- The panel holds the electrical fittings on the rear wall of a plastic tub. Users plug in, switch and change the fuse here.
- Datum: panel middle, seen from behind; first number to the right, second up.
- Tub wall: 2 mm thick, flat over a width of 140 mm. The lid's skirt starts about 74 mm above the datum.
- Openings in the wall: 18 mm at (-42, 32) for the power jack and at (14, -38) for the cord grip; 25 mm at (-42, 3) for the rocker switch and at (-42, -28) for the fuse holder.
- Fittings: jack and grip have M8 threads, the fuse holder M12; the switch snaps into a 13 x 19.3 mm cut-out.
- Loads: plugging and switching by hand, and tugs on the cord.
- Indoors, 12 V. 500 needed each year.

The openings in the tub are wider than the fittings, so this panel alone has to locate and carry them. That makes it a flat plate with accurate holes, and I laser cut it from 3 mm acrylic. The profile needs no second operation.

It measures 132 x 96 mm with 4 mm corners, inside the 140 mm flat, so it lies on the wall without rocking. The threaded fittings get 0.3 mm of play: 8.3 mm holes for jack and grip and 12.3 mm for the fuse holder. The switch gets its 13 x 19.3 mm cut-out, with the long side upright.

Four 3.4 mm holes for M3 screws sit near the corners, at 59 and 41 mm from the middle. They spread a tug on the cord over the tub's thin wall. The lowest fitting hole, for the cord grip, still has almost 6 mm of acrylic to the edge.

The part in CadQuery (millimetres):

```python
"""Rear panel."""

import cadquery as cq

CLEAR = {2.5: 2.9, 3: 3.4, 4: 4.5}  # ISO 273 medium
PANEL_W = 132
PANEL_H = 96
PANEL_T = 3
PANEL_R = 4
PANEL_SCREWS = [(u, v) for u in (-59, 59) for v in (-41, 41)]
JACK_AT, ROCKER_AT, FUSE_AT, GLAND_AT = (-42, 32), (-42, 3), (-42, -28), (14, -38)
JACK_M, FUSE_M, GLAND_M, ROCKER_CUT = 8, 12, 8, (13, 19.3)  # 5.5 x 2.1 jack, 5 x 20 fuse holder, KCD1 rocker

panel = (
    cq.Workplane("XY")
    .rect(PANEL_W, PANEL_H)
    .extrude(PANEL_T)
    .edges("|Z")
    .fillet(PANEL_R)
)

cutouts = cq.Workplane("XY").pushPoints(PANEL_SCREWS).circle(CLEAR[3] / 2).extrude(PANEL_T)
for at, thread in ((JACK_AT, JACK_M), (FUSE_AT, FUSE_M), (GLAND_AT, GLAND_M)):
    cutouts = cutouts.union(cq.Workplane("XY").center(*at).circle(thread / 2 + 0.15).extrude(PANEL_T))
cutouts = cutouts.union(cq.Workplane("XY").center(*ROCKER_AT).rect(*ROCKER_CUT).extrude(PANEL_T))

result = panel.cut(cutouts)
```
